Needed 2,000 times a year, this conductor collects up to 90 A from the first three cells of a drone battery and brings it round the corner to the main lead. From the lower front corner of the cells' end faces, with x aft, y inward and z up, the cells are centred at (x, z) = (11.25, 11.25), (33.75, 11.25) and (33.75, 33.75), with 4 mm locating studs on a 22.5 mm grid between them. An insulating board covers the front of the cells from y = 0.5 inward, with its outer face at x = -1.5; the lead, 5 mm thick, runs upright in front of it at y = 28.6 and is held by a 2.5 mm tie at z = 22.5, and the space ends at x = -8.

One piece of 0.5 mm copper does both jobs, so the full current crosses no extra joint before the lead. It is laser-cut flat, then folded once.

The flat part is an L over the three cells. Its edges stay 2.25 mm inside the cells' grid, which clears the studs by 0.25 mm.

From its lower leg a tab 14 mm wide goes forward and folds round the board's edge with an inner radius of 0.5 mm. It then lies flat on the board and reaches 5 mm past the lead's axis, so the lead can be soldered across the tab's whole width.

The tab spans z = 6.25 to 20.25. That keeps it 1 mm under the tie, which can then grip the lead and take its pull off the solder.

At 90 A the tab's 7 mm2 carries 13 A/mm2. Over some 30 mm that is about 0.6 W, acceptable in so short a path.

The part in OpenSCAD (millimetres):

```openscad
/*
Plus terminal.

Here x runs aft, y up and z inward; z = 0 is the link's outer face, 0.5 mm outside the cells' end faces.
The leads' y alone is counted outward from the middle of the cells' length.
*/

$fn = 96;

CELL_L = 70.2;
CELL_PITCH = 22.5;
LINK_T = 0.5;
LINK_INSET = 2.25;
LINK_R = 2;
TAB_W = 14;
TAB_LAND = 5;
BULKHEAD_T = 1.5;
XT90_PITCH = 11;
XT90_AT = [31.5, 12];
PLUS_Y = XT90_AT[1] - XT90_PITCH / 2;  // each main lead runs in one upright plane
PLUS_TIE = CELL_PITCH;  // height of the lead's tie

PLUS = [[0, 0], [2, 0], [2, 2], [1, 2], [1, 1], [0, 1]];

height = PLUS_TIE - (LINK_INSET + TAB_W / 2);  // the height of the terminal's tab
reach = CELL_L / 2 + LINK_T - PLUS_Y + TAB_LAND;  // how far it reaches across the bulkhead
back = -BULKHEAD_T;
root = LINK_INSET + LINK_R;

function arc(centre, r, from, to, steps = $fn / 4) =
    [for (k = [0:steps]) let (a = from + (to - from) * k / steps) centre + r * [cos(a), sin(a)]];

// A flat cell link. Corners are in cells from the pack's lower front edge, anticlockwise.
module link(corners) {
    linear_extrude(LINK_T)
        offset(r = -LINK_R) offset(delta = LINK_R)  // inner corners
            offset(r = LINK_R) offset(delta = -LINK_R)  // outer corners
                offset(delta = -LINK_INSET)
                    polygon(CELL_PITCH * corners);
}

// The strip from the link, bent up across the bulkhead.
module tab() {
    bend = [back + LINK_T, 2 * LINK_T];
    translate([0, height, 0])
        rotate([90, 0, 0])
            linear_extrude(TAB_W, center = true)
                polygon(concat(
                    [[root, 0], [root, LINK_T]],
                    arc(bend, LINK_T, 270, 180),
                    [[back, reach], [back - LINK_T, reach]],
                    arc(bend, 2 * LINK_T, 180, 270)
                ));
}

union() {
    link(PLUS);
    tab();
}
```
